On an outdoor home car charger, a ring of light surrounds the charging socket. This part fills the front between that ring and the socket's raised collar. Places are from the socket's axis.

- Lies in a flat recess 2.5 mm deep, flush with the glossy black panel outside the light, and matches it.
- Light ring: 108 mm inside. Its flange, level with the recess floor, reaches in to 103 mm and must be held down.
- The socket's nose, 57.4 mm across, passes through.
- The collar bears on the front: flat from 58.2 to 76 mm across, and on 10 mm lands round four M4 screws at (±30.5, ±30.5).
- A levered plug adds 180 N at each lower screw.
- No rain into the screw holes or round the nose.
- Floor holes, 3.2 mm across, 1.7 mm deep, at (0, ±42).
- −25 to +45 °C; 20,000 a year.

The part has to hold down the light's flange, carry the collar and seal five openings, all within 2.5 mm. I mould it in black polycarbonate, in a polished cavity to match the panel, and bond it in.

- **Fit:** 107.6 mm outside leaves 0.2 mm to the light ring and laps its flange by 2.3 mm. The 58.2 mm bore clears the nose by 0.4 mm.
- **Seals:** one O-ring lies round the nose and one round each screw. Their grooves are 1.2 mm deep for a 1.5 mm cord, a 20% squeeze. The flat face beside the grooves stops the collar there, so tighter screws do not crush the rings. 1.3 mm of plastic remains under them. The rings close only the front face: rain can enter the 0.2 mm gap at the light ring and creep behind the part, so the adhesive must run unbroken round the nose and round each screw hole.
- **Pegs:** two, 3 mm across and 1 mm long, locate the part while the adhesive sets. The gate sits on the end of one, out of sight, and the hole leaves 0.7 mm for its stub.

CAD program (CadQuery, mm):

```python
"""Bezel."""

from math import radians, tan
import cadquery as cq

DRAFT = 1
PLAY = 0.2
FASCIA_T = 2.5
SCREW_RING = 7
M4_HOLE = 4.5
RING_R, RING_W = 55.5, 3
BEZEL_PEGS, PEG_D, PEG_H, NOSE_RING = [(0, -42), (0, 42)], 3, 1, 62
SOCKET_SCREWS = [(x, y) for x in (-30.5, 30.5) for y in (-30.5, 30.5)]
NOSE_HOLE = 29.1
SQUEEZED = 1.2
RING_GROOVE = 1.9


def band(radius, width, z0, z1, draft=DRAFT):
    """A ring that narrows from z0 to z1."""
    lean = abs(z1 - z0) * tan(radians(draft))
    return (
        cq.Workplane("XZ")
        .polyline([
            (radius - width / 2, z0),
            (radius + width / 2, z0),
            (radius + width / 2 - lean, z1),
            (radius - width / 2 + lean, z1),
        ])
        .close()
        .revolve(360, (0, 0, 0), (0, 1, 0))
    )


outer_r = RING_R - RING_W / 2 - PLAY
bezel = band((outer_r + NOSE_HOLE) / 2, outer_r - NOSE_HOLE, 0, FASCIA_T)

screw_holes = cq.Workplane("XY").pushPoints(SOCKET_SCREWS).circle(M4_HOLE / 2).extrude(FASCIA_T)
bezel = bezel.cut(screw_holes)

# an O-ring under each of the collar's bosses
screw_groove = band((SCREW_RING + RING_GROOVE) / 2, RING_GROOVE, FASCIA_T, FASCIA_T - SQUEEZED)
for x, y in SOCKET_SCREWS:
    bezel = bezel.cut(screw_groove.translate((x, y, 0)))

# and one round the socket's nose
bezel = bezel.cut(band((NOSE_RING + RING_GROOVE) / 2, RING_GROOVE, FASCIA_T, FASCIA_T - SQUEEZED))

peg = cq.Workplane(obj=cq.Solid.makeCone(
    PEG_D / 2, PEG_D / 2 - PEG_H * tan(radians(DRAFT)), PEG_H, dir=cq.Vector(0, 0, -1)
))
for x, y in BEZEL_PEGS:
    bezel = bezel.union(peg.translate((x, y, 0)))

result = bezel
```
